- Softens the end of the stroke in a powered elbow, just before metal stops meet.
- It sits on a fixed steel pin, 4 mm across, whose ends are held in two frame plates, one of them removable. A cable clip is glued to the pin on either side of the bumpers.
- A steel link, 8 mm thick, swings up to the pin edge-on at both ends of the stroke. From the pin's axis to the link's edge it is 9.4 mm at 10° before the hard stop, 7.2 mm in the last working position and 6.6 mm at the stop.
- Two pieces side by side share the link's thickness.
- It must stay on the pin without drifting along it.
- Greasy surroundings inside a closed forearm, several hundred strokes a day.
- 200 a year.

A plain rubber ring does this job, and because it is round it can sit at any angle on the pin. Each ring is 4 mm thick, so two cover the link's 8 mm, and 4 mm sheet can be laser-cut with no mould. The grease calls for an oil-resistant grade.

The outside is 18 mm. The link then touches about 8° before the hard stop. It has squeezed the rubber by 1.8 mm in the last working position and by 2.4 mm at the stop. On the pin the ring's wall is about 7 mm, so it gives by about a third and doesn't bottom out.

The bore is 3.6 mm on a 4 mm pin. That stretch holds the ring in place without glue. A worn one can be pushed off once the removable plate is off and the cable clip on that side has been prised away; a clip is glued on again after the new ring.

CAD program (CadQuery, mm):

```python
"""Bumper."""

import cadquery as cq

BUMPER_D = 18
BUMPER_H = 4
BUMPER_PIN = 4

result = (
    cq.Workplane("XY")
    .circle(BUMPER_D / 2)
    .circle((BUMPER_PIN - 0.4) / 2)
    .extrude(BUMPER_H)
)
```
